Design the rear half of a tilting camera housing for a drone. It closes the housing and holds the servo that turns it.

Datum: the tilt axis, at mid-width; x to the right, z up.

- The front half ends in the upright plane through the axis. Its outline there is 24 mm wide, from z -12.6 to 15.4, with 5 mm corners. On top, a bed 14.2 mm wide is sunk to z 14.3, and in it five ribs 1.3 mm wide at 2.55 mm pitch rise to 16.
- It offers two bosses at (x, z) = (-7.2, 8.4) and (7, -8), ending at the joint, with 1.1 mm holes 7 mm deep.
- Trunnions 6 mm across enter from both sides on the axis; leads pass through the left one.
- Servo: x -4.5 to 10.2, z -3.3 to 10.2, and 3.15 mm to each side of the joint. It stalls at 20 N mm about the axis. A peg of the front half bears on its face at z 8.4.
- A wall stands 17 mm behind the axis; the housing tilts 90 degrees lens-down.
- Yearly need: 60,000.

The servo turns the housing by pushing against it, so its seat matters most. At stall, 20 N mm over some 10 mm of servo height is about 2 N, which thin plastic carries easily.

I mould the part in ABS, drawn straight back. Two 1 mm ribs stand across the inside, notched to the servo's outline with 0.03 mm above and below. The notches' floors support its back and their ends stop it moving up or down. It drops in from the open side and needs no screws of its own.

Two 1.4 mm tapping screws go in from behind, down 3 mm wells, and seat 1.2 mm from the joint. A 5 mm screw then has 3.8 mm in the front half's boss. The outline and the five ribs continue those of the front half and taper off, so that the back ends 8.5 mm behind the axis. Half of each 6.25 mm trunnion hole is in this piece.

CAD program (CadQuery, mm):

```python
"""Camera back."""

import math
import cadquery as cq

WALL = 1.1
CAMERA_BACK = [(0, 12, -12.6, 15.4, 5), (5.5, 11.8, -12.2, 14.2, 5), (8.5, 9.4, -10, 11, 4)]
RIB_COUNT, RIB_PITCH, RIB_W, RIB_FOOT, RIB_TOP = 5, 2.55, 1.3, 14.3, 16
SMALL_SCREW = (1.4, 5)
SEAT = 1.2
CAMERA_SCREWS = [(-7.2, 8.4), (7, -8)]
SERVO = (-4.5, 10.2, 6.3, -3.3, 10.2)
TRUNNION_D = 6


def tan(angle):
    return math.tan(math.radians(angle))


def oblong(x0, x1, z0, z1, y, r=0):
    """A wire across the camera at y, with corner radius r."""
    plane = cq.Workplane("XZ", origin=(0, y, 0))
    if not r:
        return plane.center((x0 + x1) / 2, (z0 + z1) / 2).rect(x1 - x0, z1 - z0).val()
    m = r * (1 - math.sqrt(0.5))
    return (
        plane.moveTo(x0, z0 + r)
        .threePointArc((x0 + m, z0 + m), (x0 + r, z0))
        .lineTo(x1 - r, z0)
        .threePointArc((x1 - m, z0 + m), (x1, z0 + r))
        .lineTo(x1, z1 - r)
        .threePointArc((x1 - m, z1 - m), (x1 - r, z1))
        .lineTo(x0 + r, z1)
        .threePointArc((x0 + m, z1 - m), (x0, z1 - r))
        .close()
        .val()
    )


def stack(*wires):
    """A solid through the wires."""
    return cq.Workplane(obj=cq.Solid.makeLoft(list(wires), True))


def prism(x0, x1, z0, z1, y0, y1, draft=0.6):
    """The oblong, true at y0, drawn to y1 and widening by the draft."""
    by = (y1 - y0) * tan(draft)
    return stack(oblong(x0, x1, z0, z1, y0), oblong(x0 - by, x1 + by, z0 - by, z1 + by, y1))


def camera_hull(rows, w):
    """One half of the camera's housing; its room runs out through the open side."""
    wires = []
    for (y, half, z0, z1, r), shift in zip(rows, (-w, -w * 0.4, -w)):
        by = w * (0.5 if y == rows[-1][0] else 1)
        wires.append(oblong(-half + by, half - by, z0 + by, z1 - by, y + shift, r - by))
    return stack(*wires)


def rib_bed(w):
    half = RIB_COUNT * RIB_PITCH / 2 + 0.7
    return prism(-half - w, half + w, RIB_FOOT - w, 22, -1.5, 14)


def camera_room(rows, w):
    return camera_hull(rows, w).cut(rib_bed(w))


def screw_well(screw, spot, seat, mouth, w=0):
    """The counterbore that a screw's head and the driver go down, or with w the pillar round it."""
    r, depth = screw[0] + 0.1 + w, mouth - seat
    return cq.Workplane(
        obj=cq.Solid.makeCone(r, r + depth * tan(0.6), depth, cq.Vector(spot[0], seat, spot[1]), cq.Vector(0, 1, 0))
    )


back = (
    camera_hull(CAMERA_BACK, 0)
    .cut(rib_bed(0))
    .cut(camera_room(CAMERA_BACK, WALL))
    .cut(cq.Workplane("YZ").circle((TRUNNION_D + 0.25) / 2).extrude(15, both=True))
)

for k in range(RIB_COUNT):
    x = (k - (RIB_COUNT - 1) / 2) * RIB_PITCH
    back = back.union(
        stack(
            *(
                oblong(x - RIB_W / 2 + y / 90, x + RIB_W / 2 - y / 90, RIB_FOOT - 0.6, z, y)
                for y, z in [(0, RIB_TOP), (2.5, RIB_TOP - 0.3), (5, RIB_FOOT - 0.1)]
            )
        )
    )

# Two notched ribs that take the servo, and the screws' pillars
x0, x1, thick, z0, z1 = SERVO
room = camera_room(CAMERA_BACK, WALL / 2)
servo = cq.Workplane("XY", origin=(x0, -1, z0 - 0.03)).box(
    x1 - x0, thick / 2 + 1, z1 - z0 + 0.06, centered=False
)
for x in (x0 + 2.5, x1 - 2):
    rib = prism(x - 0.5, x + 0.5, z0 - 1.2, z1 + 1.2, 0.5, 10).cut(servo)
    back = back.union(rib.intersect(room))
for spot in CAMERA_SCREWS:
    back = back.union(screw_well(SMALL_SCREW, spot, 0, 10, WALL).intersect(room))

for spot in CAMERA_SCREWS:
    back = back.cut(screw_well(SMALL_SCREW, spot, SEAT, 10))
back = back.cut(
    cq.Workplane("XZ", origin=(0, 2, 0)).pushPoints(CAMERA_SCREWS).circle((SMALL_SCREW[0] + 0.2) / 2).extrude(3)
)

result = back
```
